- Base for the fittings of two elastic cords on the back of a harness. The cords hold the two struts of a shoulder exoskeleton in to the wearer's back: each runs from its lock, round its pulley and back across the flap to the arm hinge on top of its strut.
- Positions from the flap's centre, x across the back and y up:
  - pulley, 10.5 mm across, at (-48, -6), with its cord's lock at (48, -9.5);
  - the other pulley at (48, 6), its lock at (-48, 9.5).
- Each lock is 16 mm long and 6 high. All four fittings are sewn on.
- The flap itself is sewn to a cloth facing, which is 200 mm wide at the flap's middle.
- A cord pulls with up to 9 N, so a pulley sees 18 N.
- It is washed with the harness. One per exoskeleton, 2,000 a year.

The fittings pull along the flap by no more than 18 N each, so plain webbing, 1.5 mm thick, is ample. It gives the stitches a firmer hold than the facing alone.

The locks set the width: their outer edges are 9.5 + 3 = 12.5 mm from the centre line, which makes 25 mm, a stock webbing size. Both long edges are then woven selvedges and need no hem. The locks also set the length. They reach 56 mm from the centre, and 2 mm more at each end gives 116 mm.

The only operation is a hot cut across the webbing, which seals the ends against fraying. No die is needed.

CAD program (FreeCAD, mm):

```python
"""Cord flap. x starts at its left end, so the flap's centre is at x = 58."""

import FreeCAD as App
import Part
from FreeCAD import Vector

WEBBING_T = 1.5
FLAP_L = 116
FLAP_W = 25

result = Part.makeBox(FLAP_L, FLAP_W, WEBBING_T, Vector(0, -FLAP_W / 2, -WEBBING_T / 2))
Part.show(result)
```
